Please design the running ring for the wheels of a track-measuring trolley. Side rollers guide the trolley, so the wheel only has to carry and roll, and on two of the four also to drive and brake, with up to 18 N m. One of the others drives the distance counter.

The axle is 60 mm above the rail. Along it, from the arm's face, the rail's inner edge lies at 25.5 mm on nominal track. It wanders between 0.5 and 90.5 mm as the gauge changes. The rail head is 73 mm wide with 13 mm corner radii.

An insulating hub meets the ring at 32 mm with a flat face and an 83.9 mm spigot. Its six M5 screws come from the arm's side on a 100 mm circle, and reach 8 mm past that face. A cap closes the outer end: its 109.85 mm spigot goes in 9 mm and carries a 2 mm O-ring on a 106.5 mm groove floor.

Up to 370 N per wheel, on wet, gritty rail. 120 a year.

The moving rail edge sets the width. I run the ring from 32 to 108 mm. At the widest gauge the flat of the head begins at 90.5 + 13 = 103.5 mm, and the tread, less its chamfer, ends at 106.5, so only 3 mm still bears. There 370 N presses with about 270 MPa, which the hardened tread and the rail both stand. At the narrowest gauge 27 mm bears.

The tread is a plain 120 mm cylinder. A flange would fight the side rollers, and a cone would change the distance per turn with the place of contact.

Grit wears a soft tread and falsifies the distance, so I use 420 stainless, which hardens and resists rust. The ring is turned from tube, the tread is induction hardened, and tread and both seats are ground.

A 10 mm web at the hub's end holds the 84 mm locating bore and the six M5 threads. The drive's 18 N m puts 60 N on the joint at each screw; clamped with 3 kN, each holds 300 N at a friction of 0.1. Beyond it the wall is 5 mm, to save weight. The 110 mm bore leaves the O-ring 1.75 mm, a squeeze of an eighth.

The model, in CadQuery:

```python
"""Tyre."""

import math
import cadquery as cq


def ring(d, count, start=45):
    """Holes on a pitch circle."""
    return [(d / 2 * math.cos(a), d / 2 * math.sin(a)) for a in (math.radians(start + 360 * k / count) for k in range(count))]


WHEEL_D = 120
HUB_SPIGOT = 84
TYRE_Z, TYRE_BORE, TYRE_WEB = (32, 108), 110, 10
TYRE_SCREWS = ring(100, 6, 0)


def level(z):
    return cq.Workplane("XY", origin=(0, 0, z))


def section(*points):
    """Half the section of a round piece, from (diameter, z) corners."""
    return cq.Workplane("XZ").polyline([(d / 2, z) for d, z in points]).close()


low, high = TYRE_Z
tyre = (
    section((HUB_SPIGOT + 1, low), (WHEEL_D - 3, low), (WHEEL_D, low + 1.5), (WHEEL_D, high - 1.5), (WHEEL_D - 3, high), (TYRE_BORE + 1, high), (TYRE_BORE, high - 0.5),
            (TYRE_BORE, low + TYRE_WEB + 1), (TYRE_BORE - 2, low + TYRE_WEB), (HUB_SPIGOT, low + TYRE_WEB), (HUB_SPIGOT, low + 0.5))
    .revolve(360, (0, 0, 0), (0, 1, 0))
    .copyWorkplane(level(low + TYRE_WEB))
    .pushPoints(TYRE_SCREWS)
    .hole(5, TYRE_WEB)
)

result = tyre
```
